At the foot of a printer's lift, this piece guides the lower end of the lead screw and stops the saddle. Measure from the screw's axis and from the ledge under the piece. The column's back wall lies 14 mm behind the axis, with M3 threads 12 either side, 5.5 up; its cover lies 11 in front. Side walls stand 54 to the left and 33 to the right. A 5 x 11 x 5 ball bearing on the screw sits from 5.5 to 10.5 up, and must be free to move 1 mm down as the screw warms. The saddle reaches 31.5 mm to each side, from 4 behind the axis to 9.5 in front, and must stop 16.65 up. The motor can drive it down with 190 N. Twenty are needed a year.

Two jobs share one milled block of 6061 aluminium, 54 mm wide and 23 deep. The body is 11 mm high and holds the bearing in a bore of 11.01 mm, 6.5 deep. That is 1 mm deeper than the bearing sits, so it can float. A 9 mm hole goes on through for the end of the screw.

At each side a stop 10 mm wide rises to 16.65. The saddle lands on 13 mm of its depth, so 190 N over two faces of 10 x 13 is 0.7 MPa. The force goes straight down into the ledge, and the two M3 screws only hold the block against the back wall. Their heads are sunk 4 mm into the front. Stops and bearing bore are cut in one clamping, which keeps both stops at one height.

The part in CadQuery (millimetres):

```python
"""Tail block. The origin lies 22 behind the screw's axis and 8 below the ledge; z is up and the front looks along -y."""

import cadquery as cq

CLEARANCE = {3: 3.4, 4: 4.5, 5: 5.5, 6: 6.6}
COUNTERBORE = {3: (6, 3.3), 4: (8, 4.4), 5: (9.5, 5.4), 6: (11, 6.5)}  # diameter and depth for ISO 4762 heads
LEAD_IN = 0.3
BEARING_SLIP = 0.01
BOARD_T = 13
FOOT_H = 3
LOWER_POST_L = 305
UPPER_POST_L = 150
BASE_Z = FOOT_H + BOARD_T
DECK_Z = BASE_Z + LOWER_POST_L + BOARD_T
SHELF_Z = DECK_Z + UPPER_POST_L + BOARD_T
BEAM_X, BEAM_Y = 5, -62.5  # the line of lens and spindle
STAGE_H = 45
STAGE_Z = DECK_Z + STAGE_H
CARRIAGE_T = 8
CHEEK_Z = 2
CHEEK_H = 31
CARRIAGE_Z = CHEEK_Z + CHEEK_H
CARRIER_T = 18
CARRIER_Z = STAGE_Z + CARRIAGE_Z + CARRIAGE_T
GLASS_T = 6
GLASS_SEAT = 5
FILM_T = 0.15
FILM_Z = GLASS_T - GLASS_SEAT
TRAY_Z = CARRIER_Z + CARRIER_T
FLOOR_Z = TRAY_Z + FILM_Z + FILM_T  # the film's top, where a layer cures
COLUMN_H = 386
COLUMN_FLOOR = 8
COLUMN_FOOT_WALL = 8
COLUMN_TOP_WALL = 12
SCREW_Y = -22
SADDLE_L = 86
LIFT_Z = 202.5  # the table's middle
TAIL_W, TAIL_FRONT, TAIL_TOP, TAIL_BEARING, TAIL_SCREW = 54, -31, 19, (5, 11, 5), 12
TAIL_FLOAT, TAIL_SHOULDER, STOP_W = 1, TAIL_TOP - 0.5, 10
BUMPER_H = 8
HEAD = (BEAM_X, BEAM_Y, SHELF_Z + LIFT_Z)
BUILD_Z = -127.5
ON_FILM, OVERTRAVEL = FLOOR_Z - HEAD[2] - BUILD_Z, 2  # the controller keeps a zero for each tray, and the stop lies under them all; a stalled lift stresses the glass to 5 MPa
LIFT_RANGE = [ON_FILM - OVERTRAVEL, COLUMN_H - COLUMN_TOP_WALL - BUMPER_H - SADDLE_L / 2 - LIFT_Z]
STOP_Z = LIFT_Z + LIFT_RANGE[0] - SADDLE_L / 2

TAIL_HOLES = [(x, (COLUMN_FOOT_WALL + TAIL_TOP) / 2) for x in (-TAIL_SCREW, TAIL_SCREW)]

depth = -COLUMN_FLOOR - TAIL_FRONT
middle_y = (TAIL_FRONT - COLUMN_FLOOR) / 2

block = cq.Workplane("XY", origin=(0, middle_y, COLUMN_FOOT_WALL)).box(
    TAIL_W, depth, TAIL_TOP - COLUMN_FOOT_WALL, centered=(True, True, False)
)

# the saddle's lower stop
stops = (
    cq.Workplane("XY", origin=(0, middle_y, TAIL_TOP))
    .pushPoints([(x * (TAIL_W - STOP_W) / 2, 0) for x in (-1, 1)])
    .rect(STOP_W, depth)
    .extrude(STOP_Z - TAIL_TOP)
)
block = block.union(stops)

# the bearing floats
block = (
    block.copyWorkplane(cq.Workplane("XY", origin=(0, SCREW_Y, TAIL_TOP)))
    .pushPoints([(0, 0)])
    .cboreHole(
        TAIL_BEARING[1] - 2,
        TAIL_BEARING[1] + BEARING_SLIP,
        TAIL_TOP - TAIL_SHOULDER + TAIL_BEARING[2] + TAIL_FLOAT,
    )
    .edges(cq.selectors.NearestToPointSelector((0, SCREW_Y, TAIL_TOP)))
    .chamfer(LEAD_IN)
)

block = (
    block.copyWorkplane(cq.Workplane("XZ", origin=(0, TAIL_FRONT, 0)))
    .pushPoints(TAIL_HOLES)
    .cboreHole(CLEARANCE[3], COUNTERBORE[3][0], 4)
)

result = block
```
